- Six are needed a year to close the upper end of a float's hull and carry a plate with its antenna and sensors.
- Depth 2,000 m: 200 bar outside, 349 kN downward; a 250 bar proof test comes first.
- Datum: the seating plane on the hull's end band, z up.
- Below: band bore 150 mm; hull tube from z = −18 down, bore 149 mm as far as z = −45, then 147 mm. Three M5 retaining screws point inward at z = −9.
- Above: the sensor plate sits on a flat at z = 66 with an 80 mm flange. Under that it has a 65.9 mm sealing spigot 9 mm long, then an M64x1.5 thread down to z = 48.
- Three 3 mm leads need a loop of about 48 mm radius inside.
- Every gram here raises the centre of mass, which must stay low.

A sphere carries outside pressure with the least metal, and weight up here costs stability. So the outside is a sphere of 82 mm radius, cut flat at z = 66 for the plate. One piece of 6061-T6 billet gives the seal bores and the sphere on one axis, and turning needs no mould for six a year.

The metal stays thick at two places. Round the plate's bore it is 18 mm deep, enough for the 66 mm seal bore and the M64x1.5 thread below it. In the spigot the bore narrows to 130 mm: under the first O-ring groove a free ring carries 223 MPa at 200 bar, with 240 at yield. In proof it would read 279, so it needs the thicker metal beside it. At the retaining screws' groove the wall is thinner and leans on the thick metal beside it, so the proof test has to settle it.

Between these places the inside widens into a rounded vault, which leaves room for the leads.

The part in build123d (millimetres):

```python
"""Top dome."""

import math
from build123d import *

FIT = 0.1  # on the diameter of a spigot
GROOVE = {1.5: (1.15, 2.1), 2: (1.55, 2.8), 2.5: (1.95, 3.4), 3.5: (2.75, 4.5)}  # metric O-ring cord of a static seal: depth from the bore, width
BACKUP_T = 1.4  # PTFE backup ring
SEAL_BORE = 149
UPPER_FLANGE = 18
SEAM = 1
SPIGOT_L, SPIGOT_RINGS, HULL_CORD = 23, (4, 13), 3.5  # lengths from the tube's end; the first O-ring has a backup ring
SPIGOT_BORE, SPIGOT_MOUTH, SPIGOT_FLARE = 130, 140, 13  # the 130 mm bore runs on past the first O-ring, where the sea's load ends
LOCK_W = 6
LOCK_DEPTH = 2
SPHERE_R = 82
DOME_DROP, DOME_H = 5, 66
DOME_CEILING = 48
VAULT_H, VAULT_TOP_D, VAULT_ROUND = 12, 114, 34  # the sensor plate props the crown's bore
BELLY_D, BELLY_START, BELLY_ROUND = 152, 10, 24  # the vault widens from this far inside the spigot
CROWN_SEAL_D = 66
CROWN_SEAL_L = 9
CROWN_THREAD = 64


def leg(hypotenuse, other):
    return math.sqrt(hypotenuse**2 - other**2)


def half_section(*corners):
    """A section to revolve, through (r, z) corners. A third size chamfers that corner; a negative one rounds it."""
    with BuildSketch(Plane.XZ) as section:
        Polygon(*[c[:2] for c in corners], align=None)
        for r, z, size in (c for c in corners if len(c) == 3):
            corner = section.vertices().sort_by_distance((r, z, 0))[0]
            if size > 0:
                chamfer(corner, size)
            else:
                fillet(corner, -size)
    return section.sketch


def spigot_section(way, flange):
    """The end of a cap that enters the tube, upward (1) or downward (-1): the locking groove, then two O-ring grooves."""
    r, (depth, width) = (SEAL_BORE - FIT) / 2, GROOVE[HULL_CORD]
    corners, tip = [(0, 0), (r, 0)], flange + SPIGOT_L
    for z, w, root in [((flange - LOCK_W) / 2, LOCK_W, r - LOCK_DEPTH), *[(flange + z, width + extra, SEAL_BORE / 2 - depth) for z, extra in zip(SPIGOT_RINGS, (BACKUP_T, 0))]]:
        corners += [(r, z), (root, z), (root, z + w), (r, z + w)]
    corners += [(r, tip - 3), (r - 0.8, tip), (0, tip)]
    return half_section(*[(r, way * z, *edge) for r, z, *edge in corners])


def spigot_bore(way, flange):
    """Corners of a spigot's inside, from the start of the belly out through its flared mouth."""
    tip = flange + SPIGOT_L
    return [(r, way * z) for r, z in ((SPIGOT_BORE / 2, BELLY_START), (SPIGOT_BORE / 2, tip - SPIGOT_FLARE), (SPIGOT_MOUTH / 2, tip), (0, tip))]


seal, thread = CROWN_SEAL_D / 2, CROWN_THREAD / 2
rim, top = (leg(SPHERE_R, DOME_DROP + SEAM), SEAM), (leg(SPHERE_R, DOME_H + DOME_DROP), DOME_H)
with BuildPart() as dome:
    with BuildSketch(Plane.XZ):
        with BuildLine():
            Polyline(top, (0, DOME_H), (0, 0), (SPHERE_R - SEAM, 0), rim)
            RadiusArc(rim, top, -SPHERE_R)
        make_face()
    revolve(axis=Axis.Z)
    revolve(spigot_section(-1, UPPER_FLANGE), Axis.Z)
    revolve(half_section(*reversed(spigot_bore(-1, UPPER_FLANGE)), (BELLY_D / 2, VAULT_H, -BELLY_ROUND), (VAULT_TOP_D / 2, DOME_CEILING, -VAULT_ROUND), (thread, DOME_CEILING),
                         (thread, DOME_H - CROWN_SEAL_L - 2), (seal, DOME_H - CROWN_SEAL_L - 1), (seal, DOME_H - 1.5), (seal + 0.5, DOME_H), (0, DOME_H)), Axis.Z, mode=Mode.SUBTRACT)

result = dome.part
```
